Design the push button that stops a charge on a wall-mounted car charger. It sits outdoors in sun and rain, at −30 to 50 °C. Each charger has one, and we build 20,000 chargers a year.

Z runs outward along the button's axis, from the front of the sealed frame.

- **Guide:** a fixed clear sleeve that carries lamp light. Its bore tapers from 22.6 mm at Z 1.2 to 22.0 mm at its front end, Z 31.5. From Z 1.2 to 3.8 it is opened out to 24.2 mm, which leaves a shoulder facing the frame.
- **Seal and return spring:** a silicone diaphragm, 1.5 mm thick, lies on the frame over a 17 mm hole. The button must fill the diaphragm's own 2.4 mm hole tightly.
- **Switch:** its 3.5 mm plunger ends at Z −1.5. It closes after 0.4 mm, bottoms at 1.3 mm and needs 1.6 N.
- The button's face should be about level with the sleeve's end.
- A hard push, or a 20 J blow (IK10), must not be carried by the switch.

The switch sits over 30 mm behind the face and can take only 1.3 mm of travel, so the button needs a long reach and a stop of its own. It is injection moulded in ASA, which keeps its colour and toughness in sunlight without paint.

The body is a cup with 1.8 mm walls and a 2.3 mm face. It follows the sleeve's taper with 0.24 mm of play all round, and its length limits tilt to about 1° when someone presses the edge. A 23.7 mm flange behind the shoulder keeps it in.

Inside, a cross-shaped stem presses 0.3 mm into the diaphragm, which pushes the button forward. A 3 mm pin stretches the 2.4 mm hole to seal it, and ends 0.3 mm short of the plunger.

The cup's rim stands 1.1 mm off the diaphragm. The plunger therefore moves 1.1 − 0.3 = 0.8 mm, enough to close the switch and 0.5 mm short of its end. The rim, 18.5 mm inside, then lands on the diaphragm round the 17 mm hole, and the frame takes the push through it. A blow that squeezes the silicone by 0.5 mm would still reach the switch's end, so the 20 J are to be tested.

The model, in FreeCAD:

```python
"""Front button."""

from math import radians, tan

import FreeCAD as App
import Part
from FreeCAD import Vector

DEPTH = 170
DRAFT = 0.6
PLAY = 0.3
SEAM = 138.5
SKIRT = DEPTH - SEAM
STOP_D = 26
STOP_TRAVEL = 1.1
STOP_PLAY, STOP_FLANGE = 0.3, 3.8  # over the switch; level of the button's shoulder
STOP_BOARD_Z = -6.5
DIAPHRAGM = 1.5
CLAMPED = 1.2


def about(size, middle=0):
    return middle - size / 2, middle + size / 2


def oblong(xs, ys, z, inset=0):
    x0, x1 = xs[0] + inset, xs[1] - inset
    y0, y1 = ys[0] + inset, ys[1] - inset
    return Part.makePolygon([Vector(x0, y0, z), Vector(x1, y0, z), Vector(x1, y1, z), Vector(x0, y1, z), Vector(x0, y0, z)])


def block(xs, ys, zs, draft=DRAFT):
    """The outline at the first level, narrowing toward the second."""
    inset = abs(zs[1] - zs[0]) * tan(radians(draft))
    return Part.makeLoft([oblong(xs, ys, zs[0]), oblong(xs, ys, zs[1], inset)], True, True)


def peg(d, zs, draft=DRAFT):
    """Round boss or hole, d across at the first level."""
    height = zs[1] - zs[0]
    return Part.makeCone(d / 2, d / 2 - height * tan(radians(draft)), height, Vector(0, 0, zs[0]))


foot = DIAPHRAGM + STOP_TRAVEL
button = peg(STOP_D - 3.9, (foot, SKIRT + PLAY))
button = button.makeFillet(0.6, [e for e in button.Edges if e.BoundBox.ZMin > SKIRT])
button = button.fuse(peg(STOP_D - 2.3, (foot, STOP_FLANGE))).removeSplitter()
button = button.cut(peg(STOP_D - 7.5, (foot, SKIRT - 2)))
stem = []
for xs, ys in ((about(7), about(1.6)), (about(1.6), about(7))):  # the stem stands on the diaphragm
    stem.append(block(xs, ys, (SKIRT - 2, CLAMPED)))
stem.append(peg(3, (STOP_BOARD_Z + 5 + STOP_PLAY, SKIRT - 2), -DRAFT))
button = button.multiFuse(stem).removeSplitter()

result = button
Part.show(result)
```
